In a two-finger gripper, this block carries two guide rails, each 33 × 5.7 × 5 mm and 21.2 mm over both, with their seats 3 mm ahead of the block's rear face. That face sits on a housing of 33 × 28 mm with 35.5 mm round corners, which has a 25.36 mm pilot 1 mm high and a 2 mm dowel that stands 1.8 mm out, 8.8 mm to the right of the axis as seen from the fingers and 12 mm below it; four M2 rail screws pass through at ±12.7 and ±8.2 mm. A 23 mm cam reaches 1.4 mm into the block, a 5.4 mm washer on the axis reaches 2.7 mm, and two 3.8 mm pin collars and 4 mm rollers travel from 4.9 to 8.1 mm either side, while the fingers run between the rails with their backs level with the seats, and the rollers between rails and fingers must be set free of play after assembly and hold a couple of 0.88 N m a finger; 2,000 are needed a year.

The rails need a stiff, square channel, so the holder is milled from 303 stainless, 8 mm thick. The back gives outline, recess and holes, the front gives the channel, and the top gives the set screws' two threads.

The channel is 21.45 mm wide for 21.2 mm of rails. The lower wall is the datum. The 0.25 mm left over lets two M2.5 set screws in the upper wall push that rail inward. They stand 8.4 mm either side of the middle and 2 mm above the seat.

Undercuts of 0.3 × 0.5 mm clear the rails' edges, so both rails lie flat on the seat and the lower one touches its wall. Between them the floor drops 0.3 mm, so the fingers pass free.

A recess 25.4 mm wide and 1.6 deep takes pilot and cam, with 0.2 mm over the cam. One 21 × 6 mm slot passes washer, collars and rollers, and leaves 0.3 mm beside the washer. The dowel hole is 2.03 mm, a slip fit.

The part in build123d (millimetres):

```python
"""Guide holder, with Z from its rear face toward the fingers and Y up."""

from build123d import *

DRILL_POINT = 0.3  # height of a 118 degree point, in diameters
MOUTH = 0.15  # chamfer on the rear face's outline and recess, the dowel hole and the set screws' holes
BLOCK_D, BLOCK_WIDTH, BLOCK_HEIGHT = 35.5, 33, 28
PILOT_D = 25.4
DOWEL_SLIP_D = 2.03
DOWEL_SLIP_DEPTH = 2.5
HOLDER_DOWEL = (8.8, -12)
HOLDER_LENGTH = 8
BEVEL_WIDTH, BEVEL_ANGLE = 1.9, 30  # the angle of a stock chamfer mill
RAIL_SPAN, RAIL_WIDTH, RAIL_HEIGHT = 21.2, 5.7, 5
PRELOAD_GAP = 0.25
FLOOR_RELIEF_DEPTH = 0.3
UNDERCUT_HEIGHT, UNDERCUT_DEPTH = 0.5, 0.3
RECESS_DEPTH = 1.6
OPENING_LENGTH, OPENING_WIDTH = 21, 6
RAIL_SCREW_X, RAIL_SCREW_Y = 12.7, 8.2
RAIL_HOLE = 2.3
SET_THREAD = 2.5
PRELOAD_X = 8.4
RAIL_SCREWS = [(x, y) for y in (-RAIL_SCREW_Y, RAIL_SCREW_Y) for x in (RAIL_SCREW_X, -RAIL_SCREW_X)]
SEAT_Z = HOLDER_LENGTH - RAIL_HEIGHT
LOWER_WALL, UPPER_WALL = -RAIL_SPAN / 2, RAIL_SPAN / 2 + PRELOAD_GAP
RACE_Z = 2


def radial(angle, radius, z, across=0):
    """A place on the outside, with its Z pointing away from the axis."""
    return Rot(0, 0, angle) * Location((radius, across, z), (0, 90, 0))


def section(points):
    """Half of a round piece's section, from (radius, z) corners."""
    with BuildSketch(Plane.XZ) as sketch:
        with BuildLine():
            Polyline(*points, close=True)
        make_face()
    return sketch.sketch


def turned(points):
    with BuildPart() as solid:
        revolve(section(points), Axis.Z)
    return solid.part


def drilled(diameter, depth, mouth=0.0):
    """The room of a blind hole below z = 0, with the drill's point."""
    r = diameter / 2
    rim = [(r + mouth, 0), (r, -mouth)] if mouth else [(r, 0)]
    return turned([(0, 0), *rim, (r, -depth), (0, -depth - DRILL_POINT * diameter)])


def block_outline():
    with BuildSketch() as sketch:
        Circle(BLOCK_D / 2)
        Rectangle(BLOCK_WIDTH, BLOCK_HEIGHT, mode=Mode.INTERSECT)
    return sketch.sketch


with BuildPart() as holder:
    extrude(block_outline(), HOLDER_LENGTH)
    with BuildSketch():
        Circle(PILOT_D / 2)
    extrude(amount=RECESS_DEPTH, mode=Mode.SUBTRACT)
    chamfer(holder.edges().group_by(Axis.Z)[0], MOUTH)
    bevelled = holder.edges().filter_by(Axis.X).group_by(Axis.Z)[-1]
    chamfer(bevelled, BEVEL_WIDTH, angle=BEVEL_ANGLE, reference=holder.faces().sort_by(Axis.Z)[-1])
    # Channel: the lower wall is the rails' datum
    with BuildSketch(Plane.XY.offset(SEAT_Z)):
        with Locations((0, LOWER_WALL)):
            Rectangle(BLOCK_D, UPPER_WALL - LOWER_WALL, align=(Align.CENTER, Align.MIN))
    extrude(amount=RAIL_HEIGHT, mode=Mode.SUBTRACT)
    with BuildSketch(Plane.XY.offset(SEAT_Z)):
        Rectangle(BLOCK_D, RAIL_SPAN - 2 * RAIL_WIDTH)
    extrude(amount=-FLOOR_RELIEF_DEPTH, mode=Mode.SUBTRACT)
    with BuildSketch(Plane.XY.offset(SEAT_Z)):
        with Locations((0, LOWER_WALL), (0, UPPER_WALL)):
            Rectangle(BLOCK_D, 2 * UNDERCUT_DEPTH)
    extrude(amount=UNDERCUT_HEIGHT, mode=Mode.SUBTRACT)
    with BuildSketch():
        SlotOverall(OPENING_LENGTH, OPENING_WIDTH)
        with Locations(RAIL_SCREWS):
            Circle(RAIL_HOLE / 2)
    extrude(amount=SEAT_Z, mode=Mode.SUBTRACT)
    with Locations(Location((*HOLDER_DOWEL, 0), (180, 0, 0))):
        add(drilled(DOWEL_SLIP_D, DOWEL_SLIP_DEPTH, MOUTH), mode=Mode.SUBTRACT)
    with Locations([radial(90, BLOCK_HEIGHT / 2, SEAT_Z + RACE_Z, x) for x in (PRELOAD_X, -PRELOAD_X)]):
        CounterSinkHole(SET_THREAD / 2, SET_THREAD / 2 + MOUTH, RAIL_WIDTH, 90)

result = holder.part
```
